We need the left side of a switchgear panel's front rooms, which is also the post that its doors hang on. x counts from the panel's middle, y back from the post's face, z from the floor.

- Outside at x -397, door opening from x -328, height 2250; the rear wall follows at y 450.
- Hinges at z 100, 520, 722, 1235, 1748, 1920, 2180: each has an M4 screw 17 above and a Ø4.3 peg 17 below, at x -388.5.
- Three door claws, 90 high, enter at x -378 to -359, z 175, 310, 445, and hook behind the post toward the side, with their tips at x -391. An arc pulls them with 23 kN together.
- Riveted inside, Ø5: floor and roof at y 110 and 400, z 26 and 2224; cable room's roof at y 110, 255 and 400, z 617; control room's floor at y 110 and 400, z 1856, and its rear wall at y 385, z 1910 and 2170; cable rail at y 282, z 135 and 165.
- Next panel: M8 at y 70, z 560 and 2135. Or an end cover: hooks 20 wide at y 26 enter at z 659 to 671, 1447 to 1459 and 2235 to 2247, then drop 12; M6 screws at y 70, z 118, 762, 1550, in standoffs pressed into Ø8.7 holes.
- Wiring Ø60 at y 330, z 2040; earth link at y 405 to 450, z 100.

Damp indoor air. 400 a year.

Wall and post can be one folded sheet, which saves a joint down the full height. I use 2 mm galvanised steel S350GD, laser-cut and bent: its zinc suits damp air, and 400 a year don't pay for a press tool.

The section is a hook: a web 450 deep, a post face 69 wide and a lip turned back 40. The claws' tips bear 5 mm from the middle of the web, which takes their pull in its own plane. The lip lies beyond their slots and stiffens the edge of the door opening.

The corner between web and post face is the weak spot. In an arc each claw bends it with 7.7 kN x 5 mm = 38 N m. Common galvanised sheet, DX51D, has no guaranteed yield point; reckoned at 140 MPa, a claw's 135 mm of corner bear only 135 x 2² / 4 x 140 = 19 N m, and the corner could open and let the door go. So the sheet is S350GD: at 350 MPa it bears 47 N m, and the corner may stay bent but holds. This grade springs back more when it is folded, and is overbent to suit.

The claw slots are 19 x 98 with 3 mm corners. They give each 90 mm claw 4 mm above and below, and leave bridges of 37 mm between them.

The hinge holes are 4.5 mm. Their edges lie little more than 1 mm from the end of the bend, which would pull them oval, so they are drilled after folding. All other holes are cut in the flat. The earth link passes through a notch in the rear edge.

The model, in CadQuery:

```python
"""Hinge wall."""

import cadquery as cq

SIDES = (-1, 1)
RIVET_HOLE = 5.1
CLINCH_HOLE = 8.7
FRAME_H = 2250
SHEET, HALF, POST_X, POST_LIP, POST_BEND, FOLD = 2, 397, 328, 40, 3, 40  # galvanised S350GD: in DX51D the claws could open the corner
INSIDE = HALF - SHEET
CABLE_ROOF_Z, CONTROL_FLOOR_Z = 643, 1830
CONTROL_WALL_Y = 405
END_COVERS = [(18, 659), (662, 1447), (1450, 2235)]
END_SCREW_Y = 70
END_SCREW_IN = 100
END_SCREWS = [(END_SCREW_Y, z0 + END_SCREW_IN) for z0, _ in END_COVERS]
END_HOOK_IN = 26
END_HOOK_W = 20
PANEL_BOLTS = [(END_SCREW_Y, z) for z in (560, 2135)]
WIRE_Y = 330
WIRE_HOLE = 60
DOOR_HALF = 384
HINGE_Z = {"lower": (100, 520), "middle": (722, 1235, 1748), "upper": (1920, 2180)}
HINGE_SCREW_Z = 17
FRAME_LEAF_X = -388.5
POST_HINGE_HOLES = [(FRAME_LEAF_X, z + s * HINGE_SCREW_Z) for row in HINGE_Z.values() for z in row for s in SIDES]
DOOR_SEAL_W = 6
DOOR_RIB_Z = (175, 310, 445)
CLAW_H = 90
CLAW_SLOT_W = 19
SLOT_X = DOOR_HALF - DOOR_SEAL_W  # the posts' slots end inside the door's seal
TANK_Y0 = 450
CABLE_Y = 224
CLEAT_Z = 150
CLEAT_BACK = 38
EARTH_Z = 100
DUCT_Z = 2040


def rectangles(w, h, r, points):
    return cq.Sketch().push(points).rect(w, h).reset().vertices().fillet(r)


def holes(d, points):
    """Cutters for round holes at (y, z) through the side."""
    return cq.Workplane("YZ").pushPoints(points).circle(d / 2).extrude(-HALF)


DECK_RIVET_IN, DECK_RIVET_Y, SHELF_RIVET_Y, CONTROL_RIVET_Z = 26, (110, 400), (110, 400), (1910, 2170)
CABLE_ROOF_RIVET_Y = (*SHELF_RIVET_Y, 255)
RAIL_Y, RAIL_RIVET_Z = CABLE_Y + CLEAT_BACK, 15
WALL_RIVETS = [*[(y, z) for y in DECK_RIVET_Y for z in (DECK_RIVET_IN, FRAME_H - DECK_RIVET_IN)],
               *[(y, CABLE_ROOF_Z - DECK_RIVET_IN) for y in CABLE_ROOF_RIVET_Y], *[(y, CONTROL_FLOOR_Z + DECK_RIVET_IN) for y in SHELF_RIVET_Y],
               *[(CONTROL_WALL_Y - FOLD / 2, z) for z in CONTROL_RIVET_Z], *[(RAIL_Y + FOLD / 2, CLEAT_Z + s * RAIL_RIVET_Z) for s in SIDES]]


def front_wall():
    """The side of the three front rooms; its folded edge is the door post."""
    wall = (
        cq.Workplane("XY")
        .polyline([
            (-POST_X, POST_LIP), (-POST_X, 0), (-HALF, 0), (-HALF, TANK_Y0),
            (-INSIDE, TANK_Y0), (-INSIDE, SHEET), (-POST_X - SHEET, SHEET), (-POST_X - SHEET, POST_LIP),
        ])
        .close()
        .extrude(FRAME_H)
    )
    # inside, then outside of the bends
    wall = (
        wall.edges("|Z")
        .edges(cq.selectors.BoxSelector((-HALF, SHEET / 2, 0), (-POST_X, SHEET * 3 / 2, FRAME_H)))
        .fillet(POST_BEND)
    )
    wall = wall.faces("<Y").edges("|Z").fillet(POST_BEND + SHEET)

    for d, points in ((RIVET_HOLE, WALL_RIVETS), (CLINCH_HOLE, END_SCREWS), (9, PANEL_BOLTS)):
        wall = wall.cut(holes(d, points))
    hooks = rectangles(END_HOOK_W + 2, 20, 1, [(END_HOOK_IN, z1 + 7.5) for _, z1 in END_COVERS])
    wall = wall.cut(cq.Workplane("YZ", origin=(-HALF, 0, 0)).placeSketch(hooks).extrude(SHEET))

    # for the earth link
    wall = wall.cut(cq.Workplane("YZ").center(TANK_Y0 - 45 / 2, EARTH_Z).rect(45, 50).extrude(-HALF))
    return wall.cut(holes(WIRE_HOLE, [(WIRE_Y, DUCT_Z)]))


def make_hinge_wall():
    hinge_holes = cq.Workplane("XZ").pushPoints(POST_HINGE_HOLES).circle(4.5 / 2).extrude(-SHEET)
    slots = rectangles(CLAW_SLOT_W, CLAW_H + 8, 3, [(CLAW_SLOT_W / 2 - SLOT_X, z) for z in DOOR_RIB_Z])
    claw_slots = cq.Workplane("XZ").placeSketch(slots).extrude(-SHEET)
    return front_wall().cut(hinge_holes).cut(claw_slots)


result = make_hinge_wall()
```
